Design the piece that seals and supports a servo's lead where it leaves the case.

- Datum: outer face of the case's end wall, Z up from the underside.
- The wall is 1.7 thick, with a notch open at the top: 5.8 wide at Z 1.0, each side leaning out 4°.
- The wall's outer 0.96 ends at Z 3.6, where a case gasket crosses the notch. The rest rises to Z 4.8 and meets the upper case there.
- Lead: flat, three 1.5 mm wires joined side by side by a thin web, centred at Z 2.3.
- Inside the wall there is room 3 long and 7.8 wide, from Z 1.0 to 4.8. Outside, it may stand out 6.
- The lead gets bent and tugged in use. Sealant will be added inside at assembly.
- Rain and spray, -20 to 60 °C; 20,000 a year.

The piece must squeeze into a notch, grip wires and stay soft at -20 °C, so it is silicone, pressed in a mould. The inner flange strips out by stretching.

The neck follows the notch but is 0.1 larger at the foot and on each side, so the notch squeezes it there. Its outer part stops at Z 3.6 as a land for the gasket, and the inner part rises to Z 4.8 with the wall.

Flanges trap it both ways. The outer one is 7 x 4 and 1.4 thick, and covers the notch and the gasket line. The inner one is 7.4 wide and 0.9 thick, so a tug bears on the wall.

Through flanges and neck, each wire has its own 1.3 hole, 0.1 tight on the radius over 4.1 of length. A 0.4 slot joins the holes for the web of a flat lead. Beyond that a tapered boot, 3.6 long, has one plain slot that supports the bend. It all stands out 5.0.

The model, in CadQuery:

```python
"""Strain relief. X runs outward from the middle of the case, so the outer face of the end wall is at X = 20; Z is up from the underside."""

import math
import cadquery as cq

LENGTH = 40
BASE_H = 3.6
GASKET_GAP = 0.4
MIDDLE_Z = BASE_H + GASKET_GAP
RIM = 0.8
REGISTER_PLAY = 0.16
BASE_FLOOR = 1
BASE_WALL = 1.7
BASE_REBATE = 0.8
SPIGOT_TOP = MIDDLE_Z + BASE_REBATE
NOTCH_W, NOTCH_DRAFT = 5.8, 4
WIRE_D, LEAD_Z = 1.5, 2.3
RELIEF_W, RELIEF_H, RELIEF_T = 7, 4, 1.4
BOOT_W, BOOT_H, BOOT_L, BOOT_TAPER = 6, 3.2, 3.6, 3
RELIEF_INNER_W, RELIEF_INNER_T, RELIEF_SQUEEZE, RIBBON_WEB = 7.4, 0.9, 0.1, 0.4


def lean(height, degrees):
    return height * math.tan(math.radians(degrees))


def notch_section(x, grow=0, top=SPIGOT_TOP):
    """The notch for the strain relief, seen from the lead end."""
    low, high = NOTCH_W / 2 + grow, NOTCH_W / 2 + grow + lean(top - BASE_FLOOR, NOTCH_DRAFT)
    return (
        cq.Workplane("YZ", origin=(x, 0, 0))
        .polyline([(-low, BASE_FLOOR - grow), (low, BASE_FLOOR - grow), (high, top), (-high, top)])
        .close()
    )


def across(x, width, height, r, z=LEAD_Z):
    """A rounded rectangle square to the lead."""
    section = cq.Sketch().rect(width, height).vertices().fillet(r)
    return cq.Workplane("YZ", origin=(x, 0, z)).placeSketch(section)


def lead_passage(x):
    return cq.Workplane("YZ", origin=(x, 0, LEAD_Z)).slot2D(3 * WIRE_D, WIRE_D)


def lead_grip(x, length):
    """Closes round each of the three wires."""
    plane = cq.Workplane("YZ", origin=(x, 0, LEAD_Z))
    wires = (
        plane.pushPoints([(k * WIRE_D, 0) for k in (-1, 0, 1)])
        .circle(WIRE_D / 2 - RELIEF_SQUEEZE)
        .extrude(length)
    )
    web = plane.rect(2 * WIRE_D, RIBBON_WEB).extrude(length)
    return wires.union(web)


end, inner = LENGTH / 2, LENGTH / 2 - BASE_WALL - 0.1
relief = (
    across(end, RELIEF_W, RELIEF_H, 0.3).extrude(RELIEF_T)
    .union(across(end + RELIEF_T, BOOT_W, BOOT_H, 0.5).extrude(BOOT_L, taper=BOOT_TAPER))
    # Neck in the notch, with a land for the gasket, and inner flange
    .union(notch_section(inner, RELIEF_SQUEEZE, BASE_H).extrude(end - inner))
    .union(notch_section(inner, RELIEF_SQUEEZE).extrude(end - RIM - REGISTER_PLAY - inner))
    .union(
        across(inner - RELIEF_INNER_T, RELIEF_INNER_W, SPIGOT_TOP - BASE_FLOOR, 0.3, (SPIGOT_TOP + BASE_FLOOR) / 2)
        .extrude(RELIEF_INNER_T)
    )
    .cut(lead_grip(inner - RELIEF_INNER_T, end + RELIEF_T - inner + RELIEF_INNER_T))
    .cut(lead_passage(end + RELIEF_T).extrude(BOOT_L))
)

result = relief
```
